This open frame steadies nine actuators round a pole, indoors; five yearly. Datum: where their axes meet; x right, y away, z up.

Square 18 mm tubes cross its face at azimuth/elevation/roll/distance: -173/49.5/252/150, -79.5/46/160/132, -23/29/66/160, -19.5/-5.5/16/156, -68.5/-21/-13/162, -115.5/5.5/-27/147, 179/8.5/0/150, 37.5/39/-33/163, 66.5/-2/0/150. They enter sideways, the opening downward at roll 0. A 32 mm wide clamp shuts each with 2.2 x 9.5 tapping screws, 12.4 either side, 11 inboard. Knocks put 115 N there. Each clamp carries a 30 x 23 mm circuit board. A 20 mm motor lies along each tube on the opening's side, 19.6 off its axis, its tail 26.5 or more inboard.

Pole: 18 mm, circlip at z -245, M3 x 10 screws at -238 and -221, azimuth 120. Wires leave it by a 10 mm hole at -206, azimuth 180, which must stay free.

Bars hinge on 4 mm shoulder screws, 33 out and 226 down, toward actuators 4, 5, 6, 7, 9.

A tray, sloping 5° down to +x, takes 2.9 screws at (-20.4, 16, 111.9), (-3.5, 24, 110.4), (108.1, 8, 100.6). A 7 mm driver must reach a screw 54 out on axis 3, from above, square to axis and opening.

Nine tube seats at unrelated angles must be true to each other, and a frame bolted up from pieces would need a jig for every one. Printed in PA12 powder as a single piece, it gets them all in one build, upright, with no tooling.

Smooth bars join the seats and leave eleven windows, through which the actuators come in. Round each seat the bar swells into a jaw on both sides of the tube, because the 115 N from a knock arrives there. The notch is 18.3 mm wide, 0.3 over the tube, with a flat for the clamp and 1.7 mm pilots in bosses for its screws.

The legs run down to a sleeve, 34 mm in diameter and 31 mm long, round the pole. Its bore is 18.3 mm, and the two M3 screws pull the pole against one side. Five flat lugs, 2.6 mm thick with 4.3 mm holes, carry the bars, with material cut away for bar ends and screw heads. One hole through the top bar lets the driver reach axis 3.

The model, in CadQuery:

```python
"""Cage."""

import cadquery as cq

SHORT, MEDIUM, LONG = 185, 225, 255  # guide tubes
SPOKES = {
    1: (-173, 49.5, 252, SHORT, 77.5, 150, 123),
    2: (-79.5, 46, 160, SHORT, 58, 132, 114.5),
    3: (-23, 29, 66, MEDIUM, 80, 160, 8.5),
    4: (-19.5, -5.5, 16, LONG, 72, 156, 7.5),
    5: (-68.5, -21, -13, SHORT, 61.5, 162, 97),
    6: (-115.5, 5.5, -27, MEDIUM, 65, 147, 6.5),
    7: (179, 8.5, 0, MEDIUM, 78, 150, 3),
    8: (37.5, 39, -33, SHORT, 81, 163, 123.5),
    9: (66.5, -2, 0, SHORT, 70, 150, 5),  # the rear spoke
}
AZIMUTH, ELEVATION, ROLL, _, SEAT, CORNER, _ = ({k: row[i] for k, row in SPOKES.items()} for i in range(7))
FOOT = 0  # the fixed vertex
TUBE = 18
PLATE_T = 6.5
COVER_L = 13.5
EYE_W = 8
EYE_L = 10
BACK_Z = -PLATE_T - COVER_L
EYE_Z = BACK_Z - EYE_L + EYE_W / 2
LUG_R = 4.5
LUG_T = 2.6
LUG_HOLE = 4.3
FOOT_LUG_AT = (33, 226)
PIVOT_HEAD_D = 7
BAR_W = 14
BAR_T = 4.5
BAR_END = 4.5
BAR_GAP = 0.1
EDGES = {
    (3, 4): 155, (7, 1): 165, (2, 3): 190, (8, 4): 310, (1, 2): 215, (3, 8): 215, (5, 6): 215, (6, 7): 295, (6, 1): 275, (6, 2): 190,
    (FOOT, 6): 310, (5, FOOT): 190, (FOOT, 7): 330, (FOOT, 4): 330, (4, 5): 215, (1, 8): 330,
    (FOOT, 9): 275, (4, 9): 345, (7, 9): 400,  # the three rear edges
    (8, 9): 190,
}
CAGE_WALL, JAW_WALL, WINDOW_ROUND, CAGE_FOOT = 8.5, 21, 22, -245
KNOTS = {
    "1": (-106, -26, 121), "2": (16, -101, 94), "3": (131, -68, 87), "4": (156, -59, -7), "5": (62, -151, -54),
    "6": (-64, -143, 23), "7": (-153, 3, 36), "8": (97, 85, 115), "9": (61, 150, 8),
    "56": (-9, -146, -13), "45": (106, -103, -33), "67": (-120, -52, 28), "79": (-72, 73, 22), "94": (104, 56, -6),
    "f56": (-7, -29, -208), "f45": (28, -19, -208), "f67": (-33, -11, -208), "f79": (-21, 28, -208), "f94": (28, 19, -208),
}
WINDOWS = {
    "top": {"1": (-79, -24, 119), "2": (20, -79, 105), "3": (114, -54, 96), "8": (86, 63, 107)},
    "left": {"1": (-93, -34, 93), "7": (-127, -21, 42), "67": (-111, -49, 37), "6": (-64, -125, 33), "2": (-1, -112, 78)},
    "front": {"2": (30, -106, 75), "6": (-41, -141, 17), "56": (-1, -141, -10), "5": (46, -148, -38)},
    "right": {"2": (55, -99, 70), "5": (67, -140, -41), "45": (100, -103, -25), "4": (131, -79, -9), "3": (112, -73, 68)},
    "right rear": {"3": (137, -43, 72), "4": (146, -47, 8), "94": (103, 56, 7), "9": (64, 128, 14), "8": (112, 75, 93)},
    "rear": {"8": (74, 85, 99), "9": (43, 135, 18), "79": (-67, 66, 33), "7": (-131, 11, 42), "1": (-95, 3, 117)},
    "under 5": {"5": (50, -137, -72), "56": (2, -135, -41), "f56": (4, -31, -194), "f45": (18, -31, -195), "45": (85, -111, -55)},
    "under 6": {"6": (-70, -130, 1), "67": (-101, -61, 9), "f67": (-23, -32, -195), "f56": (-22, -26, -198), "56": (-24, -133, -27)},
    "under 7": {"7": (-151, 3, 7), "79": (-76, 59, -7), "f79": (-31, 20, -197), "f67": (-34, 1, -198), "67": (-123, -37, 6)},
    "under 9": {"9": (60, 137, -20), "94": (93, 67, -21), "f94": (15, 28, -197), "f79": (-7, 32, -198), "79": (-56, 77, 3)},
    "under 4": {"4": (146, -47, -32), "45": (111, -87, -44), "f45": (38, -10, -200), "f94": (35, 9, -194), "94": (105, 41, -23)},
    "bore": {"f56": (-4, -17, -268), "f67": (-19, -6, -268), "f79": (-12, 16, -268), "f94": (17, 11, -268), "f45": (16, -10, -268)},
}
NOTCH = TUBE + 0.3
JAW_AT, JAW_BOSS_D, JAW_BOSS_L = (13, 21, -3), 6, 11
NOTCH_INTO = {"1": "rear", "2": "top", "3": "right rear", "8": "right rear"} | {k: "under " + k for k in "45679"}
BRACKET_W = 32
BRACKET_T = 3
BRACKET_SCREW_Y = 12.4
BRACKET_SCREW_L = 9.5
BRACKET_ROOM = 38  # along the spoke, for bracket, board and the motor's tail
BRACKET_SCREW_BACK = 11
MAIN_W, MAIN_D, MAIN_AT, MAIN_TILT = 104, 44, (24, 8, 114.5), 5
TRAY_T = 4
TRAY_POST_H = 2.5
TRAY_ARM_W = 16
TRAY_SCREWS = [(-44, 8), (-27, 16), (85, 0)]  # two in the rear top bar, one in the right
POCKET_PLAY = 0.2
BOLT_GRIP, DRIVER_WAY_D, DRIVER_WAY_L = 3, 7.4, 70
BOLT_THROUGH_CAGE = 3  # this spoke's bolt is driven through a hole in the rear top bar
BOLT_TURN = {1: 270, 2: 0, 3: 90, 4: 90, 5: 0, 6: 270, 7: 0, 8: 0, 9: 0}  # a driver reaches each with all actuators in place
POLE_D = 18
POLE_PLAY = 0.3
CAGE_SCREW_Z = (-238, -221)
POLE_SCREW_HOLE = 3.4
POLE_SCREW_TURN = 120
SLEEVE_D, SLEEVE_L = 34, 31  # the cage's seat on the pole, inside its foot
UP = (True, True, False)
TAPPING = {2.2: (4.2, 1.8, 1.7, 2.4), 2.9: (5.5, 2.4, 2.3, 3.2), 3.5: (6.6, 2.9, 2.8, 3.8)}  # head, its height, pilot, clearance


def pos(x=0, y=0, z=0):
    return cq.Location((x, y, z))


def turn_y(angle):
    return cq.Location((0, 0, 0), (0, 1, 0), angle)


def turn_z(angle):
    return cq.Location((0, 0, 0), (0, 0, 1), angle)


def ray(k):
    """Spoke k at the hub centre: z runs out along it, x to its motor."""
    return turn_z(AZIMUTH[k]) * turn_y(90 - ELEVATION[k]) * turn_z(ROLL[k])


def axis(k):
    return cq.Vector(0, 0, -1) if k == FOOT else cq.Vector((ray(k) * pos(z=1)).toTuple()[0])


def seat(k):
    return ray(k) * pos(z=SEAT[k])


def corner(k):
    return ray(k) * pos(z=CORNER[k])


def neighbours(k):
    return [b if a == k else a for a, b in EDGES if k in (a, b)]


def lug_plane(a, b):
    """The plane of spokes a and b at the fixed vertex a: x toward b, y outward."""
    side = (axis(b) - axis(a) * axis(a).dot(axis(b))).normalized()
    return cq.Plane((0, 0, 0), side, side.cross(axis(a)))


def radial(turn, r, z):
    """On a round face at height z, with its own z pointing outward."""
    return turn_z(turn) * pos(r, 0, z) * turn_y(90)


def bolt_place(k):
    return seat(k) * radial(BOLT_TURN[k], EYE_W / 2 + POCKET_PLAY + BOLT_GRIP, EYE_Z)


BRACKET_PLACE = cq.Location(cq.Plane((NOTCH / 2, 0, 0), (0, 1, 0), (1, 0, 0)))  # on a corner of the cage; its y runs out along the spoke
BRACKET_SCREWS = [(s * BRACKET_SCREW_Y, -BRACKET_SCREW_BACK) for s in (-1, 1)]
MAIN_PLACE = pos(*MAIN_AT) * turn_y(MAIN_TILT)
TRAY_PLACE = MAIN_PLACE * pos(z=-TRAY_POST_H - TRAY_T)
POLE_SCREW_SEAT = POLE_D / 2 + 7
HEAD_SCREWS = [radial(POLE_SCREW_TURN, POLE_SCREW_SEAT, z) for z in CAGE_SCREW_Z]


def cage_net():
    """The cage's control net: outer skin from ridge to window rim, the inner skin a wall further in, and the rims between."""
    knot = {name: cq.Vector(*at) for name, at in KNOTS.items()}
    outer, skin, rims, setback, walls = dict(knot), [], [], {}, {}
    for window, corners in WINDOWS.items():
        names = list(corners)
        for before, a, b in zip(names[-1:] + names, names, names[1:] + names[:1]):
            p, q, run = cq.Vector(*corners[a]), cq.Vector(*corners[b]), (knot[b] - knot[a]).normalized()
            step = (q - p).normalized() * min(WINDOW_ROUND, (q - p).Length / 3)
            outer[window, a], outer[window, a, b], outer[window, b, a] = p, p + step, q - step
            setback.setdefault((a, b), []).append((p - knot[a]).dot(run))
            setback.setdefault((b, a), []).append((knot[b] - q).dot(run))
            ridge = [(a, b, 0), (a, b, 1), (b, a, 1), (b, a, 0)]
            rim = [(window, a), (window, a, b), (window, b, a), (window, b)]
            skin += [(ridge[i], ridge[i + 1], rim[i + 1], rim[i]) for i in range(3)] + [(a, ridge[0], rim[0], (a, before, 0))]
            rims += zip(rim, rim[1:])
    for (a, b), both in setback.items():
        run = knot[b] - knot[a]
        first = min(sum(both) / 2, run.Length / 4)
        for i, far in enumerate((first, min(first + WINDOW_ROUND, (run.Length + first) / 3))):
            outer[a, b, i] = knot[a] + run.normalized() * far
    for a, window in NOTCH_INTO.items():  # the rim swells into a jaw on each side of the tube
        at = cq.Plane(corner(int(a)))
        sides = sorted((b for b in WINDOWS[window] if (a, b) in setback), key=lambda b: at.toLocalCoords(knot[b]).y)
        for side, b in zip((-1, 1), sides):
            outer[window, a, b] = at.toWorldCoords((JAW_AT[0], side * JAW_AT[1], JAW_AT[2]))
            walls[window, a, b], walls[a, b, 0] = JAW_WALL, (JAW_WALL + CAGE_WALL) / 2
        walls[a] = walls[window, a] = JAW_WALL + 4

    def inner(name, p):
        if p.z < CAGE_FOOT:  # the foot closes round the pole
            return cq.Vector(p.x / 4, p.y / 4, CAGE_FOOT + 6)
        inward = cq.Vector(0, 0, 0.85 * p.z * min(max((-p.z - 40) / 100, 0), 1)) - p
        return p + inward.normalized() * walls.get(name, CAGE_WALL)

    points = {(0, name): p for name, p in outer.items()} | {(1, name): inner(name, p) for name, p in outer.items()}
    quads = [[(0, v) for v in q] for q in skin] + [[(1, v) for v in q[::-1]] for q in skin]
    return points, quads + [[(0, a), (0, b), (1, b), (1, a)] for a, b in rims]


def bezier_patch(poles):
    """The bicubic face that a 4 x 4 grid of poles controls."""
    face = cq.Face.makeRuledSurface(cq.Edge.makeBezier(poles[0]), cq.Edge.makeBezier(poles[3]))
    surface = face._geomAdaptor()
    surface.IncreaseDegree(3, 3)
    for i, row in enumerate(poles):
        for j, pole in enumerate(row):
            surface.SetPole(j + 1, i + 1, pole.toPnt())
    return face.trim(0, 1, 0, 1)


def mean(ps):
    return sum(ps, cq.Vector()) * (1 / len(ps))


def smooth_body(points, quads):
    """The smooth solid that a closed net of quads controls: one bicubic patch a quad."""
    meeting, around, beside, middles = {}, {}, {}, []
    for q in quads:
        for v in q:
            meeting[v] = meeting.get(v, 0) + 1
    for q in quads:
        middles.append([
            (points[v] * meeting[v] + (points[q[i - 1]] + points[q[i - 3]]) * 2 + points[q[i - 2]]) * (1 / (meeting[v] + 5))
            for i, v in enumerate(q)
        ])
        for i, v in enumerate(q):
            around.setdefault(v, []).append(middles[-1][i])
            for other in (q[i - 1], q[i - 3]):
                beside.setdefault((v, other), []).append(middles[-1][i])
    tip = {v: mean(ps) for v, ps in around.items()}
    side = {e: mean(ps) for e, ps in beside.items()}
    return cq.Solid.makeSolid(cq.Shell.makeShell([bezier_patch([
        [tip[a], side[a, d], side[d, a], tip[d]], [side[a, b], m[0], m[3], side[d, c]],
        [side[b, a], m[1], m[2], side[c, d]], [tip[b], side[b, c], side[c, b], tip[c]]]) for (a, b, c, d), m in zip(quads, middles)]))


def foot_lug():
    x, y = FOOT_LUG_AT
    plane = cq.Workplane("XY").workplane(offset=BAR_GAP)
    web = [(x + 2.7, y + 3.6), (POLE_D, -CAGE_FOOT - 1.5), (POLE_D - 5, -CAGE_FOOT - 1.5), (POLE_D, y - 9), (x + 1, y - 4.3)]
    eye = plane.center(x, y).circle(LUG_R).extrude(LUG_T)
    return eye.union(cq.Workplane("XY", origin=(0, 0, BAR_GAP)).polyline(web).close().extrude(LUG_T))


def cylinder(r, h):
    """A cylinder on the origin, downward if h is negative."""
    return cq.Workplane("XY").circle(r).extrude(h)


def placed(tool, places):
    """A copy of the tool at each place."""
    return cq.Workplane("XY").newObject([tool.val().moved(place) for place in places])


corners = [corner(k) for k in SPOKES]
brackets = [c * BRACKET_PLACE for c in corners]
lugs = [cq.Location(lug_plane(FOOT, k)) for k in neighbours(FOOT)]
lug_tops = [p * pos(*FOOT_LUG_AT, BAR_GAP + LUG_T) for p in lugs]
tray_screws = [TRAY_PLACE * pos(x, y) for x, y in TRAY_SCREWS]

part = (
    cq.Workplane(obj=smooth_body(*cage_net()))
    .cut(cq.Workplane("XY", origin=(0, 0, CAGE_FOOT - 30)).box(100, 100, 30, centered=UP))
    .union(cq.Workplane("XY", origin=(0, 0, CAGE_FOOT)).circle(SLEEVE_D / 2).extrude(SLEEVE_L))
)

# At each corner a flat, a notch for the tube, and a seat for the bracket that shuts it
part = (
    part.cut(placed(cylinder(BRACKET_W - 2, 20), corners))
    .union(placed(cylinder(JAW_BOSS_D / 2, -JAW_BOSS_L), [b * pos(x, y, 1) for b in brackets for x, y in BRACKET_SCREWS]))
    .cut(placed(
        cq.Workplane("XY").box(BRACKET_W + 0.6, BRACKET_ROOM, 21, centered=UP),
        [b * pos(0, 3 - BRACKET_ROOM / 2, 0) for b in brackets],
    ))
    .cut(placed(cq.Workplane("XY").box(NOTCH + 2, NOTCH, 60), [c * pos(1, 0, -10) for c in corners]))
    .cut(placed(
        cylinder(TAPPING[2.2][2] / 2, -BRACKET_SCREW_L - 1),
        [b * pos(x, y, BRACKET_T) for b in brackets for x, y in BRACKET_SCREWS],
    ))
)

# The fixed vertex: room for each bar's end, its lug, and its screw's head
part = (
    part.cut(placed(cylinder(BAR_W - BAR_END, -BAR_T - 1.7), [p * pos(*FOOT_LUG_AT, BAR_GAP + 1) for p in lugs]))
    .union(placed(foot_lug(), lugs))
    .cut(placed(cylinder(PIVOT_HEAD_D / 2 + 0.8, 12), lug_tops))
    .cut(placed(cq.Workplane("XY").circle(LUG_HOLE / 2).extrude(LUG_T + 0.1, both=True), lug_tops))
)

# Pole bore, and the two screws that draw the pole against its side
part = (
    part.cut(cq.Workplane("XY", origin=(0, 0, CAGE_FOOT)).circle((POLE_D + POLE_PLAY) / 2).extrude(60))
    .cut(cq.Workplane(obj=cq.Solid.makeCone(POLE_D / 2 + 0.6, POLE_D / 2 - 0.4, 1, cq.Vector(0, 0, CAGE_FOOT))))
    .cut(placed(cylinder(4.2, 20), HEAD_SCREWS))
    .cut(placed(cylinder(POLE_SCREW_HOLE / 2, -10), HEAD_SCREWS))
    .cut(placed(cylinder(DRIVER_WAY_D / 2, 2 * DRIVER_WAY_L), [bolt_place(BOLT_THROUGH_CAGE)]))
)

# Seats for the main board's tray
part = (
    part.union(placed(cylinder(4.5, -11), [s * pos(z=1) for s in tray_screws]))
    .cut(placed(cq.Workplane("XY").box(MAIN_W + 1, MAIN_D + 1, 20, centered=UP), [TRAY_PLACE]))
    .cut(placed(cq.Workplane("XY").box(2 * TRAY_ARM_W, TRAY_ARM_W + 1, 20, centered=UP), tray_screws[-1:]))
    .cut(placed(cylinder(TAPPING[2.9][2] / 2, -8.5), tray_screws))
)

result = part
```
